In a small cart's steering, a lever on a 12 mm upright column must push a cross link 32.5 mm to either side of straight ahead. The lever is driven only by friction between two linings, 38 mm outside and 12.5 mm inside, which slip at 4.3 N·m so that a knock on a wheel spares the motor; at its other end an M6 bolt clamps a bush with a 14 mm flange, which runs in a slot of the link that takes up fore-and-aft travel. The motor gives 3.5 N·m, the link needs about 42 N, the floor below is washed, and two levers are made a year.

The length settles this part. At 45 mm the lever swings 46 degrees to move the link 32.5 mm, and still has 31 mm of effective arm there. At 35 mm it would swing 68 degrees and have only 13 mm left, so a knock at full lock would reach 330 N on the link before the clutch slipped, not 140. Straight ahead, 3.5 N·m / 0.045 m gives 78 N against the 42 needed.

It is a flat plate, laser cut from 4 mm S235 and zinc plated. The eye is a full 38 mm disc, so the linings bear over their whole face. Its bore is 12.2 mm, free on the column, so that only friction turns it. The arm is 22 mm wide, which leaves a seat all round the bush's flange. Strength is no issue: the clutch lets through 95 N across the lever, and 95 x 26 mm on a 4 x 22 section is under 8 MPa of bending. The bolt's hole is 6.2 mm, close enough to keep play out of the steering.

CAD program (FreeCAD, mm):

```python
"""Steering crank. Its eye is gripped between the clutch's linings, and slips when a wheel is knocked or turned by hand."""

import FreeCAD as App
import Part
from FreeCAD import Vector

PLATE = 4
CLEAR = {3: 3.4, 4: 4.5, 5: 5.5, 6: 6.6}
AXLE_D = 12
AXLE_BORE = AXLE_D + 0.2
ARM_W = 22
CRANK_L = 45
CLUTCH_D = 38


def lever(length):
    r = ARM_W / 2
    outline = Part.Wire([
        Part.LineSegment(Vector(0, r, 0), Vector(-length, r, 0)).toShape(),
        Part.Arc(Vector(-length, r, 0), Vector(-length - r, 0, 0), Vector(-length, -r, 0)).toShape(),
        Part.LineSegment(Vector(-length, -r, 0), Vector(0, -r, 0)).toShape(),
        Part.Arc(Vector(0, -r, 0), Vector(r, 0, 0), Vector(0, r, 0)).toShape(),
    ])
    arm = Part.Face(outline).extrude(Vector(0, 0, PLATE))
    return arm.cut(Part.makeCylinder(CLEAR[6] / 2 - 0.2, PLATE + 2, Vector(-length, 0, -1)))


crank = lever(CRANK_L).fuse(Part.makeCylinder(CLUTCH_D / 2, PLATE)).removeSplitter()
crank = crank.cut(Part.makeCylinder(AXLE_BORE / 2, PLATE + 2, Vector(0, 0, -1)))

result = crank
Part.show(result)
```
